A welded carriage runs between two parallel rails on facing walls. Weldments vary in width, and this part makes up the difference on each side.

It lies between the carriage's milled seat and two size 35 rail blocks in line, 125 mm between centres. Each block's metal face is 80 mm long and 70 wide, with four M8 screws at 50 x 50 that pass through this part. The seat is a groove 70.3 mm high, and its shoulder must touch the blocks' edges. The nominal gap is 3 mm, measured on each carriage. The part only sees the screws' clamping and the blocks' side load. Two per robot, 400 a year.

The gap is known only once the carriage is welded and milled, so the thickness has to be easy to adjust: a flat sheet, 3 mm nominal, ground to the measured gap. 3 mm sheet would have no stock for that: it just fills the nominal gap, and is too thin for any wider one. So the blank is cut from 4 mm sheet, which leaves 1 mm to grind off at the nominal gap, and both its faces are ground until it fits. The model shows the blank.

One shim serves both blocks of a side. Two separate ones could differ in thickness and twist the blocks against each other. Its 205 mm length is exactly that of the two metal faces together, 125 + 80. It's 68 high, 2.3 less than the groove, so it can't hold the block's edge off the shoulder.

Eight 9 mm holes pass the M8 screws with room to move. The shim is only squeezed flat, so mild steel sheet, laser-cut, is enough. DC01 is normally rolled only up to 3 mm, so the 4 mm blank is S235.

The model, in FreeCAD:

```python
"""Guide shim."""

import FreeCAD as App
import Part
from FreeCAD import Vector

CLEAR = {3: 3.4, 4: 4.5, 5: 5.5, 6: 6.6, 8: 9, 10: 11, 12: 13.5, 16: 17.5}  # ISO 273 medium


def plus(p, q):
    return p[0] + q[0], p[1] + q[1]


def grid_of(xs, ys):
    return [(x, y) for x in xs for y in ys]


def both(value):
    return -value, value


BLOCK_W = 70
BLOCK_SCREWS = grid_of(both(25), both(25))
SHIM = 3  # the nominal gap
STOCK = 1  # the blank is 4 mm sheet, S235; both faces are ground until it fits the gap as measured
REACH_RAIL_DROP = 75
REACH_BLOCKS = (-40, 85)


def about(centre, points):
    return [plus(centre, p) for p in points]


def drilled(shape, points, z, d, depth):
    """The shape with holes drilled down from height z at the points."""
    holes = [Part.makeCylinder(d / 2, depth, Vector(x, y, z - depth)) for x, y in points]
    return shape.cut(holes)


WING_HOLES = [p for x in REACH_BLOCKS for p in about((x, -REACH_RAIL_DROP), BLOCK_SCREWS)]

length, width = 205, BLOCK_W - 2
corner = Vector(sum(REACH_BLOCKS) / 2 - length / 2, -REACH_RAIL_DROP - width / 2, 0)
shim = Part.makeBox(length, width, SHIM + STOCK, corner)
shim = shim.makeFillet(3, [e for e in shim.Edges if e.BoundBox.ZLength > SHIM])
shim = drilled(shim, WING_HOLES, SHIM + STOCK, CLEAR[8], SHIM + STOCK)

result = shim
Part.show(result)
```
